- Outer cheek of a robot's front track pod. It ties the pod together, shields the belt's edge and comes off for a belt change.
- Datum: midway between the two wheel axles, on their line; x forward, y up, mm.
- Wheel supports, each with an M8 bolt, at x ±76, y 0.
- Spacer posts, M4, at (−33, 24), (−33, −24) and (1, 25).
- Tie block, two M6, at (10, 0) and (26, 0).
- The wheels' radius is 41, the belt is 8 thick and its lugs stand 9 further out. The belt's edge runs 1.5 inside the plate.
- A tensioning arm's bolt, with a 12 mm washer, sits at (97, 73): stay clear.
- Each wheel support passes on up to 135 N in the plate's plane; door frames knock it from outside.
- The robot climbs stairs. Their edges come in between the lugs, and must bear on the belt, not on the plate.
- Mud and water; 120 a year.

All the joints lie in one plane, so this is a flat plate: 6061-T6, 4 mm, laser-cut, deburred and anodised. Loads in its plane are small: 135 / (8 × 4) = 4 MPa under a bolt. The thickness is for sideways knocks, which sheet half as thick would meet with an eighth of the stiffness.

The outline is an oval, 230 × 92 mm. Its ends have a radius of 43 mm and cover the wheels to within 2 mm of their rims; they stop inside the belt's outer face, so the rubber meets an obstacle first. At mid-length the edge swells to 46 mm from the axle line. The lugs reach 58, which leaves 12 mm to the floor. Stairs set this height: between the lugs the belt's face lies at 41 + 8 = 49 mm, 3 mm beyond the plate, so a stair's edge meets the rubber first. A plate that swells to 50 mm would cover the full thickness of the belt's bottom run, but would meet the stair 1 mm before the rubber. At 46 mm it shields only the inner 5 mm of the belt's 8, where the cord lies. The pod's inner plate and both plates of the robot's other pods still swell to 50 mm, and a stair's edge meets them first; their designer is asked to bring them down to 46 mm too. The top edge stays well below the tensioning arm's washer.

Plain clearance holes take all seven bolts: 8.5, 6.6 and 4.5 mm. With no threads or fits, the plate is coated unmasked and comes off with ordinary spanners and a hexagon key.

The model, in build123d:

```python
"""Front outer plate."""

from math import acos, cos, degrees, radians, sin
from build123d import *

HALF_BASE = 76
OUTER_T = 4
PLATE_X = 72
PLATE_END_R = 43
PLATE_HALF_H = 46  # 3 inside the belt's outer face, so that a stair's edge meets the rubber first
POSTS = [(-33, 24), (-33, -24)]
FRONT_POST = (1, 25)
SLIDE_X = 18
SLIDE_BOLT = 8
CLEAR = {2: 2.4, 3: 3.4, 4: 4.5, 5: 5.5, 6: 6.6, 8: 8.5}
DOWN = (Align.CENTER, Align.CENTER, Align.MAX)
CUT = Mode.SUBTRACT


def polar(r, angle, about=(0, 0)):
    return about[0] + r * cos(radians(angle)), about[1] + r * sin(radians(angle))


def top(z):
    return Plane.XY.offset(z)


def holes(face, points, d, depth):
    with Locations(face), Locations(*points):
        Cylinder(d / 2, depth, align=DOWN, mode=CUT)


WHEELS = [(-HALF_BASE, 0), (HALF_BASE, 0)]
SLIDE_TAPS = [(-SLIDE_BOLT, 0), (SLIDE_BOLT, 0)]
SLIDE_BOLTS = [(SLIDE_X + x, y) for x, y in SLIDE_TAPS]


def pod_plate(thick, posts):
    rise = PLATE_HALF_H - PLATE_END_R
    crown = (PLATE_X ** 2 + rise ** 2) / (2 * rise)
    x, y = polar(PLATE_END_R, degrees(acos(PLATE_X / crown)), (PLATE_X, 0))
    with BuildSketch() as oval:
        with BuildLine():
            for way in (-1, 1):
                ThreePointArc((-x, way * y), (0, way * PLATE_HALF_H), (x, way * y))
                ThreePointArc((way * x, -y), (way * (PLATE_X + PLATE_END_R), 0), (way * x, y))
        make_face()
    extrude(oval.sketch, thick, dir=(0, 0, 1))
    holes(top(thick), posts, CLEAR[4], thick)
    holes(top(thick), SLIDE_BOLTS, CLEAR[6], thick)
    holes(top(thick), WHEELS[1:], CLEAR[8], thick)


with BuildPart() as plate:
    pod_plate(OUTER_T, [*POSTS, FRONT_POST])
    holes(top(OUTER_T), WHEELS[:1], CLEAR[8], OUTER_T)

result = plate.part
```
